Room air enters a helium compressor's cabinet through this front panel, which bears no more than a push of the hand and must keep fingers out; 1,500 are needed a year. With x from the cabinet's middle, heights from the floor and depths from the front posts' face, it lies between that face and the edges of two corner covers, 3 mm before it, which leave x = ±103 mm open to view. Four bosses of the covers, 8.7 mm across, reach through it to the posts at x = ±120, heights 108 and 448; behind it the posts leave x = ±104 free, the base's top lies at 73, the tray's underside at 483 and the nearest part 18 mm deep, while the hood above starts at 495.

The panel should be mostly opening, yet stop a finger. Twenty-six slots of 193 × 10 mm give about 500 cm², and 10 mm is less than the 12 mm of a test finger. I injection-mould it in ABS V0, coloured right through, so the narrow bars need no paint. The margins are 3 mm thick to fill the gap between posts and covers, and their 9.2 mm holes hang on the bosses. Between the posts the panel can be deeper: the bars are 9 mm deep and 4.3 mm wide at the face, which makes them stiff against a push. A spine 2 mm deep crosses the slots at the back and halves the bars' free length; lying 7 mm behind the face, it hardly shows. The slots widen by 3° a side toward the back, so the bars slip off the mould's core.

The part in CadQuery (millimetres):

```python
"""Grille. Face on y = 0, 3 mm before the posts' face, y toward the rear; z = 0 lies 278 mm above the floor. Its margins lie behind the corner covers and hang on their bosses."""

from math import radians, tan
import cadquery as cq

SIDES = (-1, 1)
ROOT_R = 0.8
COVER_H = 430
COVER_Z = 278
CORNER_BOSSES = [(x, z) for x in (120, 222) for z in (-170, 170)]
GRILLE_W = 260
GRILLE_Z0 = 67
GRILLE_T = 3
GRILLE_SLOT_W, GRILLE_SLOT_H, GRILLE_SLOTS, GRILLE_PITCH, GRILLE_MID, GRILLE_BAR = 193, 10, 26, 14.3, 289.5, 9
GRILLE_RIB, GRILLE_SPINE, GRILLE_DRAFT = 2.4, 2, 3  # the rim round the slots and the spine behind the bars
GRILLE_FIELD = (GRILLE_SLOTS - 1) * GRILLE_PITCH + GRILLE_SLOT_H + 2 * GRILLE_RIB


def row(middle, pitch, count):
    return [middle + (k - (count - 1) / 2) * pitch for k in range(count)]


def grille_spine():
    """The rib behind the bars. The mould's halves shut on each other in line with its flanks, so these lean as much as the slots' walls."""
    foot = GRILLE_T / 2
    top = foot - GRILLE_BAR * tan(radians(GRILLE_DRAFT))
    return (
        cq.Workplane("XY", origin=(0, 0, GRILLE_MID - COVER_Z))
        .polyline([(-foot, 0), (foot, 0), (top, GRILLE_BAR), (-top, GRILLE_BAR)])
        .close()
        .extrude((GRILLE_FIELD - GRILLE_RIB) / 2, both=True)
    )


def spine_notches():
    """The room in each slot that lies before the grille's spine."""
    deep = GRILLE_BAR - GRILLE_SPINE
    flank, end = deep * tan(radians(GRILLE_DRAFT)), deep * tan(radians(2 * GRILLE_DRAFT))
    return (
        cq.Workplane("XY")
        .pushPoints([(0, 0, z) for z in row(GRILLE_MID - COVER_Z, GRILLE_PITCH, GRILLE_SLOTS)])
        .wedge(
            GRILLE_T, deep, GRILLE_SLOT_H, flank, end, GRILLE_T - flank, GRILLE_SLOT_H - end,
            centered=(True, False, True),
        )
    )


mid_z = GRILLE_MID - COVER_Z
middle = cq.Plane(origin=(0, 0, mid_z), xDir=(1, 0, 0), normal=(0, 1, 0))

plate = (
    cq.Workplane("XY", origin=(0, 0, GRILLE_Z0 - COVER_Z))
    .box(GRILLE_W, GRILLE_T, COVER_H / 2 - (GRILLE_Z0 - COVER_Z), centered=(True, False, False))
)

field_w = GRILLE_SLOT_W + 2 * GRILLE_RIB
lean = 2 * GRILLE_BAR * tan(radians(1))
field = (
    cq.Workplane(middle)
    .rect(field_w, GRILLE_FIELD)
    .workplane(offset=GRILLE_BAR)
    .rect(field_w - lean, GRILLE_FIELD - lean)
    .loft()
)

# the root of the field on the plate
root = cq.selectors.BoxSelector(
    (-field_w / 2 - 1, GRILLE_T - 0.5, mid_z - GRILLE_FIELD / 2 - 1),
    (field_w / 2 + 1, GRILLE_T + 0.5, mid_z + GRILLE_FIELD / 2 + 1),
    boundingbox=True,
)
grille = plate.union(field).edges(root).fillet(ROOT_R)

slots = (
    cq.Sketch()
    .rarray(1, GRILLE_PITCH, 1, GRILLE_SLOTS)
    .rect(GRILLE_SLOT_W, GRILLE_SLOT_H)
    .reset()
    .vertices()
    .fillet(ROOT_R)
)
# the slots' cutters run 1 mm past the bars
grille = grille.cut(
    cq.Workplane(middle).placeSketch(slots).extrude(GRILLE_BAR + 1, taper=-GRILLE_DRAFT)
)

grille = grille.union(grille_spine()).cut(spine_notches())

holes = (
    cq.Workplane("XZ")
    .pushPoints([(s * x, z) for s in SIDES for x, z in CORNER_BOSSES[:2]])
    .circle(9.2 / 2)
    .extrude(-GRILLE_T)
)

result = grille.cut(holes)
```
